This is the main piece of a 9 W underwater lamp for 50 m depth. Use the back face as z = 0; the front ends at z = 34, mm.

In front, a glass disc, 20 x 4, lies flush with z 34 and is sealed by a 20 x 1.5 O-ring round its edge. A 28 mm bezel with an M26 x 0.75 inside thread reaches back to z 23.2, presses on the glass and keeps the O-ring in. Behind the glass goes an LED board, 18 across and 0.8 thick, with 1.6 between its face and the glass. Nearly all the LEDs' heat has to leave through the board's back.

At the rear, a potted gland, M6 x 0.75 x 6, with an O-ring under its hexagon, sits 5 mm above the axis, and its two cores run on to the board. A holder bolts to the back with M3 screws 8.5 mm either side, entering 6 mm.

The lamp drops into a 29 mm slot. It touches no anode. Eighty a year.

Heat decides the shape. The board is bonded to the floor of a shallow bore at z = 27.6, and everything behind it is solid aluminium, 28 mm across, with the sea round it. The only way through is a 4.2 mm hole for the cores, which opens into the gland's thread.

The front is turned in steps: a seat for the O-ring, a 20.2 mm bore for the glass, then 18.4 mm for the board. The glass rests on a ledge 0.8 mm wide. At 5 bar the sea presses it there with 0.5 x 314 = 157 N, about 3 MPa, so depth helps to hold it.

The thread is on the outside of the nose, so the bezel screws over it and the lamp stays 28 mm wide. The M3 holes are blind and end far from the dry space. With no anode near, the body is anodised and sealed all over, threads too, then powder-coated outside. The nose, the tapped holes and the face under the gland's O-ring are masked from the powder, which would jam the threads and spoil the seal.

CAD program (CadQuery, mm):

```python
"""Lamp body, with x up."""

import cadquery as cq

SIDES = (-1, 1)  # either side of the axis, along y
PITCH = {2: 0.4, 2.5: 0.45, 3: 0.5, 4: 0.7, 5: 0.8, 6: 1, 8: 1.25}  # coarse threads
SEAL_SEAT = 2.2
GLAND_PITCH = 0.75
LAMP_R = 14
LAMP_L = 23
LAMP_NOSE = 34
LAMP_BORE, WINDOW_D, WINDOW_T, LAMP_THREAD = 18.4, 20, 4, 26  # M26 x 0.75
LAMP_GLAND = 5
LAMP_SCREWS = 8.5
LAMP_GLAND_THREAD, LAMP_GLAND_L, LAMP_WAY = 6, 6, 4.2  # the jacket ends in the gland, and the cores go on bedded in the potting
LAMP_BOARD_T = 0.8
LED_GAP = 1.6
LAMP_WINDOW_Z = LAMP_NOSE - WINDOW_T
LAMP_SINK = LAMP_WINDOW_Z - LED_GAP - LAMP_BOARD_T


def lathe(*runs):
    """A round piece, from runs of (radius, z)."""
    points = [point for run in runs for point in run]
    return cq.Workplane("XZ").polyline(points).close().revolve(360, (0, 0), (0, 1))


def tapped_depths(d, grip):
    """How deep the thread and the drill go for a screw that enters so far."""
    return grip + 2 * PITCH[d], grip + 4 * PITCH[d]


def blind_hole(d, grip):
    """What a blind tapped hole takes away, up from z = 0."""
    thread, drilled = tapped_depths(d, grip)
    core = (d - PITCH[d]) / 2
    return lathe([(0, 0), (d / 2, 0), (d / 2, thread), (core, thread), (core, drilled), (0, drilled + 0.36 * core)])


LAMP_RELIEF = 1.6
LAMP_OUTSIDE = [(LAMP_R - 1, 0), (LAMP_R, 1), (LAMP_R, LAMP_L - 0.3), (LAMP_R - 0.3, LAMP_L), (LAMP_THREAD / 2 - 0.6, LAMP_L), (LAMP_THREAD / 2 - 0.6, LAMP_L + LAMP_RELIEF),
                (LAMP_THREAD / 2, LAMP_L + LAMP_RELIEF), (LAMP_THREAD / 2, LAMP_NOSE - 0.6), (LAMP_THREAD / 2 - 0.6, LAMP_NOSE)]
LAMP_INSIDE = [(WINDOW_D / 2 + 1.5, LAMP_NOSE), (WINDOW_D / 2 + 1.2, LAMP_NOSE - 0.5), (WINDOW_D / 2 + 1.2, LAMP_NOSE - SEAL_SEAT), (WINDOW_D / 2 + 0.1, LAMP_NOSE - SEAL_SEAT),
               (WINDOW_D / 2 + 0.1, LAMP_WINDOW_Z), (LAMP_BORE / 2, LAMP_WINDOW_Z), (LAMP_BORE / 2, LAMP_SINK)]
LAMP_GRIP = 6
GLAND_TAPPED, GLAND_DRILLED = LAMP_GLAND_L + 2 * GLAND_PITCH, LAMP_GLAND_L + 4 * GLAND_PITCH

body = lathe([(0, 0)], LAMP_OUTSIDE, LAMP_INSIDE, [(0, LAMP_SINK)])
gland = cq.Workplane("XY", origin=(LAMP_GLAND, 0, 0))
body = (
    body
    .cut(gland.circle(LAMP_WAY / 2).extrude(LAMP_SINK))
    .cut(gland.circle(LAMP_GLAND_THREAD / 2).extrude(GLAND_TAPPED))
    .cut(gland.circle((LAMP_GLAND_THREAD - GLAND_PITCH) / 2).extrude(GLAND_DRILLED))
)
for way in SIDES:
    body = body.cut(blind_hole(3, LAMP_GRIP).translate((0, way * LAMP_SCREWS, 0)))

result = body
```
